- The burner of a spirit lamp: it holds the wick, closes the tank and comes off by hand for filling.
- Datum: flat top of the tank's neck. The neck is 26 mm in diameter, with an 18 mm filler hole, and stands 11.5 mm above a wider step.
- Two round pips sit on opposite sides of the neck, 5 mm below the datum. They are 0.8 mm proud and 2.8 mm across.
- Wick: round cotton, 6 mm. Its tip burns 11 mm above the datum. The user pulls it up as it chars, and it must stay where it is put.
- A snuffer cap of 29 mm inside diameter drops over the burner.
- Air must replace the spirit that burns.
- If the lamp falls over, the burner must stay on.
- Flame heat, spirit. 50,000 a year.

Next to a flame this has to be metal, and thin, so that it passes little heat to the tank. It is drawn in stages from 0.5 mm stainless sheet, like an eyelet, then pierced.

The flat lies on the neck and shuts the filler. A tube 10 mm wide rises to 8 mm above the neck, and its 5.5 mm hole pinches the 6 mm wick, which stands 3 mm proud. A 0.8 mm hole in the flat, 8.2 mm off centre, opens over the filler and lets air in.

The skirt is 26.4 mm inside, an easy fit on the neck, and 27.4 mm outside, under the cap. It is 9.5 mm deep and stops short of the step.

Two bayonet slots take the pips. After a 25 degree twist each pip clicks over a ramp. A 1 mm slit beyond it frees the strip below to act as a spring, which draws the flat down on the neck.

The part in OpenSCAD (millimetres):

```openscad
// Wick holder. Shuts the filler with its flat, locked by two bayonet slots. The tank breathes through a pinhole.

$fn = 96;

SHEET = 0.5;
WICK_HOLE = 5.5;
WICK_TUBE_R = 5;
WICK_TUBE_H = 8;
THIMBLE_R = 13.7;
THIMBLE_H = 9.5;
VENT_D = 0.8;
VENT_R = 8.2;
// outside radii
TIP_BEND = 1.5;
BEND = 2;
BAYONET_CORNER = 0.4;
BAYONET = [[7.4, -6.25], [7.4, -5.25], [1.3, -5.25], [1.3, -3.2], [-7.4, -3.2], [-7.4, -11], [-3.8, -11], [-3.8, -6.6], [-1.3, -6.1], [-0.5, -6.25]];
CAP_R = 15;

function arc(centre, r, from, to, steps = $fn / 4) =
    [for (i = [0 : steps]) let (a = from + (to - from) * i / steps) centre + r * [cos(a), sin(a)]];

// Half section of the round shell: down the outside to the open rim, back up the inside
module holder() {
    tip = [WICK_TUBE_R - TIP_BEND, WICK_TUBE_H - TIP_BEND];
    foot = [WICK_TUBE_R + BEND, SHEET + BEND];
    shoulder = [THIMBLE_R - BEND, SHEET - BEND];

    rotate_extrude()
        polygon(concat(
            [[WICK_HOLE / 2, WICK_TUBE_H]],
            arc(tip, TIP_BEND, 90, 0),
            arc(foot, BEND, 180, 270),
            arc(shoulder, BEND, 90, 0),
            [[THIMBLE_R, -THIMBLE_H], [THIMBLE_R - SHEET, -THIMBLE_H]],
            arc(shoulder, BEND - SHEET, 0, 90),
            arc(foot, BEND + SHEET, 270, 180),
            arc(tip, TIP_BEND - SHEET, 0, 90),
            [[WICK_HOLE / 2, WICK_TUBE_H - SHEET]]
        ));
}

module vent() {
    translate([-VENT_R, 0, 0])
        cylinder(d = VENT_D, h = 2 * WICK_TUBE_H, center = true);
}

// Rounds the outer corners, then the inner ones
module bayonet() {
    offset(r = -BAYONET_CORNER) offset(delta = BAYONET_CORNER)
        offset(r = BAYONET_CORNER) offset(delta = -BAYONET_CORNER)
            polygon(BAYONET);
}

module slot() {
    rotate([90, 0, 0])
        linear_extrude(CAP_R)
            bayonet();
}

difference() {
    holder();
    vent();
    for (a = [0, 180])
        rotate(a) slot();
}
```
